- Carries leads through a hollow motor shaft, and the output's angle back to an encoder. Three in each robot arm, 2,400 a year.
- Datum: rear face of the output flange's plate; distances run rearward.
- Plate: 5 mm thick, 15 mm bore, with a 2 mm pin standing out at 9.3 mm radius. A rubber guard needs 3 mm of tube beyond the plate.
- Lip seal for 16 mm, 2 to 7 mm back, lip near 3 mm. It spins round the tube at up to 3,000 rpm, in grease.
- Motor shaft: 16 mm bore, 15 to 85.5 mm back. The wave generator on its front end, with its screw heads, leaves the same 16 mm from 7.5 mm back. Neither may touch.
- Encoder ring: 15.03 mm bore, 86 to 92.5 mm, M2 set screw at 88 mm, on the pin's side.
- Ball bearing 15 × 21 × 4: 92.5 to 96.5 mm.
- A finished harness plug, 10.2 × 5.2 mm, has to pass through.
- Torque: only seal and bearing drag.

The plug measures 11.5 mm across its corners, so the bore is 12 mm. The motor shaft allows less than 16 mm outside. A 15.5 mm shank leaves 0.25 mm of running gap and a wall of 1.75 mm; at that wall steel is the safe choice, and drawn C45 tube saves drilling the bore.

The seal runs at π × 0.016 × 3000 / 60 = 2.5 m/s. Its 16 mm track is therefore hardened and ground, with a 20° ramp that leads the lip on from the thinner shank.

A 20 mm collar, 1.2 mm thick, stops against the plate. The nose is 15.04 mm, a 0.04 mm press, and the collar's 2.02 mm slot fits over the pin, so the angle returns after service.

The tail is ground to 15.01 mm for the encoder ring and bearing. A flat 0.4 mm deep under the set screw keeps its mark below the surface, so the ring comes off undamaged.

CAD program (build123d, mm):

```python
"""Wrist cable tube. z runs rearward; the brief's datum, the rear face of the plate, lies at z = -64.5."""

from dataclasses import dataclass
from math import cos, hypot, radians, sin, tan
from build123d import *

MILLED_FIT = 0.05  # radial play in a milled bore
LEAD = 0.5  # lead-in chamfer


@dataclass(frozen=True)
class Port:
    """A bored neck that takes a spigot. A ring of countersunk radial screws holds it, and a rubber band hides them."""
    radius: float  # over the band
    band: float  # width of the band
    skin: float  # depth of the neck under the band
    bore: float  # radius
    depth: float
    screw: int
    length: int
    count: int
    row: float  # distance of the screws from the end of the neck
    floor: float = 4  # width of the floor on which the spigot stops
    play: float = 0.025  # of the spigot, on the radius: so little that the screws spend their preload on friction, not on closing the neck

    neck = property(lambda p: p.radius - p.skin)
    throat = property(lambda p: p.bore - p.floor)
    spigot = property(lambda p: p.bore - p.play)
    land = property(lambda p: p.bore - SEAL_STEP)  # the O-ring seals in this narrower end of the bore, and passes the screw holes untouched
    land_z = property(lambda p: SEAL_LAND - p.depth)
    tip = property(lambda p: p.land - MILLED_FIT)  # the spigot's end, which carries the O-ring
    tip_z = property(lambda p: p.land_z + 0.3)
    screw_z = property(lambda p: -p.row)
    screw_r = property(lambda p: p.neck - 0.1 - p.screw / 20)  # the head lies just under the neck's crown
    angles = property(lambda p: [360 / p.count * (k + 0.5) for k in range(p.count)])


WRIST_PORT = Port(radius=42.5, band=9, skin=1, bore=38.5, depth=14, screw=3, length=8, count=16, row=4.4)
SEAL_STEP = 0.5
SEAL_LAND = 4.5


@dataclass(frozen=True)
class Barrel:
    """A barrel along z, with its mouth at -z and a side port toward +x; the origin lies on the port's axis."""
    mouth: float
    mouth_r: float
    belly_r: float
    rim: float  # where the barrel ends in the crown
    rim_r: float
    wall: float
    port: Port
    port_end: float
    blend: tuple  # how far the port runs out toward the rim and toward the mouth
    crown_r: float
    crown: float  # rise of the crown over the rim
    recess: float  # half the width of the rounded square in the crown
    cut: float = 0  # height of the cap's slanted edge on the axis
    slant: float = 0

    top = property(lambda s: s.rim + s.crown)

    def radius(self, z):
        low, high = (self.mouth_r - self.belly_r) / self.mouth, (self.rim_r - self.belly_r) / self.rim
        bow = (low + high) / (self.mouth + self.rim)
        return self.belly_r + (high - bow * self.rim) * z + bow * z * z


WRIST_SHELL = Barrel(mouth=60, mouth_r=42.5, belly_r=44, rim=75, rim_r=41.5, wall=4, port=WRIST_PORT, port_end=64.5,
                    blend=(7, 12), crown_r=33.5, crown=3, recess=27.5, cut=36, slant=20)
WRIST_WIRE = 2.1
SIGNAL_LEAD = 2


def bend(d):
    """The radius to which a lead is bent."""
    return 3 * d + 0.25


@dataclass(frozen=True)
class Deck:
    """The read head, the board and the cable bracket that a drive's encoder housing carries."""
    name: str  # of the board
    size: str  # of read head, gap pad and bracket
    posts: float  # radius of the board's standoffs
    board: float  # radius of the drive board
    way: float  # radius of the hole in board and bracket, which a harness plug passes
    leads: float  # radius at which the leads rise past the board's edge
    head: tuple  # inner and outer radius of the encoder's read head
    head_screws: float
    rings: tuple  # outer radius of the motor's and the output's encoder ring
    wells: float  # radius of the cap's screws
    pad: tuple  # radius, width and length of the gap pad under the half bridges
    motor: tuple  # the motor's connector and wire
    tube: tuple  # connector and wire of the 48 V pair in the tube, and the radius of its socket and the bus socket
    port: tuple  # connector and wire of the pair in the port, and the place of the bus socket
    side_entry: float = 0  # where the port's socket begins, if it lies flat under a low cap

    motor_socket = property(lambda d: d.leads - 2 * bend(d.motor[1]))
    port_socket = property(lambda d: d.leads - 2 * bend(d.port[1]))
    signal_sockets = property(lambda d: d.leads - 2 * bend(SIGNAL_LEAD))
    sensor_socket = property(lambda d: d.signal_sockets + 3)


SMALL_DECK = Deck("Small", "Small", posts=27, board=32, way=8, leads=35.5, head=(11, 20), head_screws=17, rings=(17, 13), wells=18, pad=(19, 8, 25),
                  motor=("Small motor", 1.4), tube=("Wrist harness", WRIST_WIRE, 15, 24), port=("Wrist harness", WRIST_WIRE, (15, 0)))
SET_SCREW_ANGLE = 180
BRACKET = 3
BOARD = 1.6
CUP_WALL = 3
CUP_ROOF = 4
BOSS = 4
CLIP = (0.8, 5)
TUBE_FLAT = (0.4, 3)  # under the output ring's set screw, deep and wide
TUBE_PIN, TUBE_SLOT, TUBE_PRESS = (2, 4), 2.02, 0.02  # the tube is pressed into the output flange, and a pin stands in a slot of its collar
BEARING_WIDTH, TAIL_BEARING_WIDTH = 7, 4
FRONT_SINK = 2.5
TUBE_SEAL_WIDTH = 5
CAM_FACE = 2
ENCODER_ROOM = 11
ENCODER_RING, ENCODER_GAP, TUBE_NOSE = 4, 0.5, 3  # the nose stands out of the output flange
BRAKE_PLAY = 0.08  # round the hub on which the brake's disc slides


@dataclass(frozen=True)
class Joint:
    """One size of drive, along the z of its shell. Names that end in _z are heights in the shell."""
    name: str
    shell: Barrel
    output: Port  # the port that its output flange enters
    deck: Deck
    reducer: tuple  # radius and length of the hat-type unit
    spline: tuple  # outer radius, pitch radius and length of its rigid spline
    race: tuple  # radius of its crossed rollers, and where their outer ring begins
    ring_screws: tuple  # radius, size, length: reducer to housing
    output_screws: tuple  # radius, size, length: output flange to rigid spline
    wave_screws: tuple  # radius, size, length: wave generator to shaft
    brake_screws: tuple  # radius, size, length
    face_seals: tuple  # bore of the O-rings in the reducer's two faces
    sink: float  # of the rigid spline in the output flange
    plate: float  # thickness of the output flange under it
    ledge: tuple  # inner radius and thickness of the housing's ledge
    casing: tuple  # radius, and thickness of its flange
    stator: tuple  # outer radius, inner radius, stack, end winding, rim
    poles: tuple  # slots and magnets
    rotor_r: float  # bore of the magnet ring
    front: tuple  # radii of the front bearing
    rear: tuple  # radii of the rear bearing
    washer: tuple  # inner radius, thickness and height of the wave washer
    rear_flange: float  # thickness
    lead_hole: tuple  # radius and size of the motor lead's way
    brake: tuple  # radius, length, and depth of the flats that drive its disc
    cup_screws: tuple  # radius, size, length: encoder housing to rear flange
    post: int  # height of the bracket's standoffs
    shaft_bore: float  # radius
    tube: tuple  # radius of its seal track, bore, shank and collar
    tube_seal: float  # outer radius
    tail: tuple  # radii of the tube's bearing

    seat = property(lambda j: j.reducer[0] + MILLED_FIT)  # the housing's bore for the reducer
    spline_z = property(lambda j: -j.shell.mouth - j.sink)
    brim_z = property(lambda j: j.spline_z + j.reducer[1])
    floor_z = property(lambda j: j.brim_z + j.casing[1])
    front_top = property(lambda j: j.floor_z - FRONT_SINK)
    front_z = property(lambda j: j.front_top - BEARING_WIDTH)
    ledge_z = property(lambda j: j.floor_z + j.ledge[1])
    stack_z = property(lambda j: j.floor_z + 1 + j.stator[3])
    rear_z = property(lambda j: j.stack_z + j.stator[2] + j.stator[3] + 1)
    brake_z = property(lambda j: j.rear_z + j.rear_flange)
    brake_top = property(lambda j: j.brake_z + j.brake[1])
    ring_z = property(lambda j: j.brake_top + ENCODER_GAP)
    tail_z = property(lambda j: j.ring_z + ENCODER_RING)  # rear end of the motor shaft
    output_ring_z = property(lambda j: j.tail_z + ENCODER_GAP)
    ceiling_z = property(lambda j: j.brake_top + ENCODER_ROOM)
    tail_bearing_z = property(lambda j: j.ceiling_z + ENCODER_GAP)
    roof_z = property(lambda j: j.ceiling_z + CUP_ROOF)
    clip_z = property(lambda j: j.brake_top - 2 if j.deck.side_entry else j.roof_z - CLIP[1] / 2)
    board_z = property(lambda j: j.roof_z + BOSS)
    bracket_z = property(lambda j: j.board_z + BOARD + j.post)
    cap_z = property(lambda j: j.bracket_z + BRACKET)
    mouth_z = property(lambda j: j.spline_z - j.plate - TUBE_NOSE)  # front end of the cable tube
    wave_web = property(lambda j: j.wave_screws[2] - 2 * j.wave_screws[1])
    nose_z = property(lambda j: j.spline_z + CAM_FACE + TUBE_SEAL_WIDTH + 0.5 + j.wave_screws[1] + j.wave_web)  # front end of the motor shaft
    brake_r = property(lambda j: j.brake[0])
    brake_bore = property(lambda j: j.rear[0] - 0.5)
    hub_r = property(lambda j: j.brake_bore - BRAKE_PLAY)  # the shaft under the brake
    flats = property(lambda j: j.hub_r - j.brake[2])
    tail_r = property(lambda j: j.brake_bore - 0.5)
    tube_key = property(lambda j: j.tube[0] + 0.3 + TUBE_PIN[0] / 2)  # radius at which the tube's pin stands
    cup_r = property(lambda j: j.casing[0] - CUP_WALL)  # inside the encoder housing


WRIST = Joint("Wrist", WRIST_SHELL, WRIST_PORT, SMALL_DECK, reducer=(40, 27), spline=(30, 21.6, 10), race=(32.5, 11),
              ring_screws=(37, 3, 30), output_screws=(27, 3, 10), wave_screws=(10.25, 2.5, 10), brake_screws=(20, 2.5, 20),
              face_seals=(46, 67), sink=4.5, plate=5, ledge=(34, 8), casing=(33.5, 7), stator=(30, 21.5, 10, 4.5, 1.8), poles=(18, 20),
              rotor_r=16.5, front=(12.5, 18.5), rear=(10, 16), washer=(13.2, 0.4, 1.6), rear_flange=11, lead_hole=(26, 5), brake=(23, 15, 0.6),
              cup_screws=(27, 3, 35), post=15, shaft_bore=8, tube=(8, 6, 7.75, 10), tube_seal=14, tail=(7.5, 10.5))
UP = (Align.CENTER, Align.CENTER, Align.MIN)


def polar(r, angle):
    return r * cos(radians(angle)), r * sin(radians(angle))


def radial(r, angles, z):
    """Places on a circle; their z points outward."""
    return [Location(Plane((*polar(r, a), z), x_dir=(0, 0, 1), z_dir=(*polar(1, a), 0))) for a in angles]


def chamfered(corners):
    """A closed outline (r, z); a third number is the chamfer of that corner."""
    points = []
    for k, (r, z, *size) in enumerate(corners):
        if not size:
            points.append((r, z))
            continue
        for other in (corners[k - 1], corners[(k + 1) % len(corners)]):
            share = size[0] / hypot(other[0] - r, other[1] - z)
            points.append((r + (other[0] - r) * share, z + (other[1] - z) * share))
    return points


def half_section(corners):
    with BuildSketch(Plane.XZ) as section:
        with BuildLine():
            Polyline(chamfered(corners), close=True)
        make_face()
    return section.sketch


TIGHT = 0.005  # radial oversize of a k5 bearing seat
TUBE_COLLAR, TUBE_TRACK, TUBE_RAMP = 1.2, 6, 20  # where collar and seal track end, and the angle that leads the seal on


def cable_tube_outline(joint, stock=0, journal_stock=0):
    """The stocks are what the lathe leaves on the nose and seal track, and on the journal, for grinding."""
    (track, inner, shank, rim), journal = joint.tube, joint.tail[0] + TIGHT + journal_stock
    nose, collar, end = track - 0.5 + TUBE_PRESS + stock, joint.spline_z + TUBE_COLLAR, joint.tail_bearing_z + TAIL_BEARING_WIDTH + LEAD
    ramp = joint.spline_z + TUBE_TRACK + (track - shank) / tan(radians(TUBE_RAMP))
    return [(inner, joint.mouth_z, 0.3), (nose, joint.mouth_z, 0.3 + stock), (nose, joint.spline_z), (rim, joint.spline_z), (rim, collar), (track + stock, collar),
            (track + stock, joint.spline_z + TUBE_TRACK - stock / tan(radians(TUBE_RAMP))), (shank, ramp), (shank, joint.output_ring_z), (journal, joint.output_ring_z),
            (journal, end, 0.4 + journal_stock), (inner, end, LEAD)]


def set_screw_place(r):
    """In an encoder ring, at a radius."""
    return radial(r, [SET_SCREW_ANGLE], ENCODER_RING / 2)[0]


joint = WRIST

with BuildPart() as part:
    revolve(half_section(cable_tube_outline(joint)), Axis.Z)
    with Locations(radial(joint.tube_key - TUBE_PIN[0] / 2 - 0.1, [SET_SCREW_ANGLE], joint.spline_z + TUBE_COLLAR / 2)):
        Box(TUBE_COLLAR, TUBE_SLOT, 2 * TUBE_PIN[0], align=UP, mode=Mode.SUBTRACT)
    with Locations(Pos(0, 0, joint.output_ring_z) * set_screw_place(joint.tail[0] - TUBE_FLAT[0])):
        Box(TUBE_FLAT[1], 2 * joint.tail[0], 1, align=UP, mode=Mode.SUBTRACT)

result = part.part
```
